We need the moving half of a drone arm's folding hinge, 120,000 a year. Datum is the pin's axis: x along the arm, y toward the latch, z along the pin.

- Fork: parallel cheeks with inner faces at z ±30. The 12 mm pin runs in two flanged bushes, 14 mm outside, barrel 8 mm, flange 1 mm. Ribs on the fork's back reach x -26.2, and the arm folds up to 124° toward -y.
- Arm: carbon tube, 50 mm outside, centred at y 20, starting at x 28. An M5 bolt crosses it at x 100. Its cables enter between the cheeks.
- Two stop screws meet the part at x 40, y 60, z ±15.5.
- Latch: a 6 by 60 mm hardened pin at x 69, y 54.5. The lever's flanks hook it outside z ±27.5.
- An M8x1 sensor stands along y at x 112. A small catch sits on a land at y 51.5, with an M4 screw at x 87.

Rotor lift is 440 N at x 772, along z but for a lean of 9.5° toward +y on the front arms and 2.5° toward -y on the rear ones. Expect fertiliser and water.

Lift puts 440 × 0.772 = 340 N m on the hinge, so I set the two ears as far apart as the fork allows. Their outer faces are at 28.95 mm, which leaves 0.05 mm a side beyond the bush flanges. Each ear takes 6.8 kN. On the narrow side of the bore, 12 by 8.45 mm carries half of that at 34 MPa.

At 120,000 a year this is a die casting in A380. Only the sleeve, the ear faces and the holes are machined.

The sleeve holds 97 mm of tube, with 0.1 mm all round for adhesive, and its wall thins from 4.2 to 3.2 mm with the draft. Two ribs at z 12 to 19 meet the stop screws and also hold the latch pin, so the latch's pull goes straight into the stops. On a front arm the lift's lean adds 440 × sin 9.5° × 772 / 40 = 1.4 kN there, 0.7 kN a rib. The pin's ends stay free for the lever. The space between the ears is open for the cables.

Wet with fertiliser, A380 corrodes where it touches carbon. Left bare, the tube's cut end would butt on bare ears at x 28, while the M5 bolt joins both. So the part gets a trivalent chromium conversion coat after machining, under a micron thick, and then paint outside. The sleeve, the ear faces and the holes are masked and keep the conversion coat alone, as some 0.06 mm of paint would use up the 0.05 mm a side in the fork and over half of the sleeve's 0.1 mm for adhesive. The tube's cut end and the rim of its sensor hole are brushed with the adhesive, which cures before the tube goes in, so no bare fibre meets the metal there. The bolt goes in wet with the same adhesive, which keeps water out of its holes.

CAD program (CadQuery, mm):

```python
"""Knuckle. The arm's half of the hinge: a sleeve on the tube, two ears, two ribs for the stop and the catch pin, and seats for safety catch and sensor."""

from math import cos, radians, sin, tan
import cadquery as cq

DRAFT, LEAST_DRAFT, PIN_PRESS = 1.0, 0.55, 0.03
TUBE_D = 50
TUBE_OFFSET = 20
TUBE_START = 28
STOP_Y = 60
FACE_STOCK = 0.3
BUSH_D = 14
EAR_IN = 20.5
EAR_OUT = 28.95
KNUCKLE_EYE = 19
STOP_RIB = (12, 19)
SLEEVE_END = 125
ROOT_BOLT_X = 100
LATCH_PIVOT = (57, 73)
LATCH_REACH = 22
LATCH_BEARING = -57
SAFETY_SEAT = (96, 51.5)
SAFETY_SCREW_X = 87
SENSOR_SEAT = (112, 49.5)
SLOPE = tan(radians(LEAST_DRAFT))


def polar(r, angle, centre=(0, 0)):
    return centre[0] + r * cos(radians(angle)), centre[1] + r * sin(radians(angle))


def pad(y0, y1, z0, z1, end, draft=LEAST_DRAFT, r=0):
    """A block along x from the tube's start to end, narrowing by the draft."""
    sketch = cq.Sketch().rect(y1 - y0, z1 - z0)
    if r:
        sketch = sketch.vertices().fillet(r)
    run = end - TUBE_START
    plane = cq.Plane((TUBE_START, (y0 + y1) / 2, (z0 + z1) / 2), (0, 1, 0), (run, 0, 0))
    return cq.Workplane(plane).placeSketch(sketch).extrude(abs(run), taper=draft)


def turned(profile):
    """Revolves a profile of (x, radius) about the tube's axis."""
    return cq.Workplane("XY", origin=(0, TUBE_OFFSET, 0)).polyline(profile).close().revolve(360, (0, 0), (1, 0))


CATCH = polar(LATCH_REACH, LATCH_BEARING, LATCH_PIVOT)
KNUCKLE_PLAN = [(-KNUCKLE_EYE, -KNUCKLE_EYE), (5, -KNUCKLE_EYE - 0.3), (88, 9), (88, 29), (TUBE_START, 37), (-KNUCKLE_EYE, 17)]

r, grow = TUBE_D / 2, TUBE_START * SLOPE
top = EAR_OUT + FACE_STOCK + grow

plan = (
    cq.Workplane("XY").polyline(KNUCKLE_PLAN).close().extrude(40)
    .edges("|Z").edges("<X").fillet(17)
    .edges("|Z").edges(">X").fillet(4)
)
below_gusset = (
    cq.Workplane("XZ", origin=(0, 10, 0))
    .polyline([(TUBE_START + 5, 12), (TUBE_START - 25, 24), (TUBE_START - 25, 0), (TUBE_START + 5, 0)])
    .close()
    .extrude(20)
)
gusset = pad(-3.5, 0.5, 12, 24, 9, DRAFT).cut(below_gusset)
ear = (
    pad(-25, 45, EAR_IN - grow, top, -25)
    .union(pad(-25, 45, EAR_IN + 3, top, 90))
    .union(pad(-0.3, 45, 17, 25, 90))
    .union(gusset)
    .intersect(plan)
)
rib = pad(36, STOP_Y + 0.1, *STOP_RIB, 78, r=1)

knuckle = (
    turned([(TUBE_START, 0), (TUBE_START, r + 4.3), (SLEEVE_END, r + 3.3), (SLEEVE_END, 0)])
    .edges(">X").fillet(1)
)
for side in (ear, rib):
    knuckle = knuckle.union(side).union(side.mirror("XY"))
for (x, y), end, half in ((SAFETY_SEAT, SAFETY_SEAT[0], 8), (SENSOR_SEAT, SLEEVE_END - 4, 7.5)):
    knuckle = knuckle.union(pad(40, y + (x - TUBE_START) * SLOPE, -half, half, end))

# 0.1 of bond line round the tube
knuckle = knuckle.cut(
    turned([(TUBE_START, 0), (TUBE_START, r + 0.1), (SLEEVE_END - 0.6, r + 0.1), (SLEEVE_END, r + 0.7), (SLEEVE_END, 0)])
)
knuckle = knuckle.intersect(cq.Workplane("XY").box(300, 300, 2 * EAR_OUT))

# Bush, catch pin and root bolt
knuckle = (
    knuckle.copyWorkplane(cq.Workplane("XY", origin=(0, 0, EAR_OUT)))
    .moveTo(0, 0).hole(BUSH_D)
    .moveTo(*CATCH).hole(6 - PIN_PRESS)
    .moveTo(ROOT_BOLT_X, TUBE_OFFSET).hole(5.3)
)

# Tapped holes of the safety catch (M4) and the sensor (M8x1), open to the tube's bore
safety_x, safety_y = polar(SAFETY_SCREW_X - SAFETY_SEAT[0], -LEAST_DRAFT, SAFETY_SEAT)
safety_down = (-sin(radians(LEAST_DRAFT)), -cos(radians(LEAST_DRAFT)), 0)
safety_screw = (
    cq.Workplane(cq.Plane((safety_x, safety_y, 0), (0, 0, 1), safety_down))
    .workplane(offset=-1.5).circle(4 / 2).extrude(1.5 + 8.5)
)
sensor = cq.Workplane("XZ", origin=(SENSOR_SEAT[0], SENSOR_SEAT[1] + 1.5, 0)).circle(8 / 2).extrude(1.5 + 7.5)
knuckle = knuckle.cut(safety_screw).cut(sensor)

# Conversion coat after machining, then paint with sleeve, ear faces and holes masked.
# The tube's cut end and sensor hole are sealed with cured adhesive, and the cross bolt goes in wet with it.
result = knuckle
```
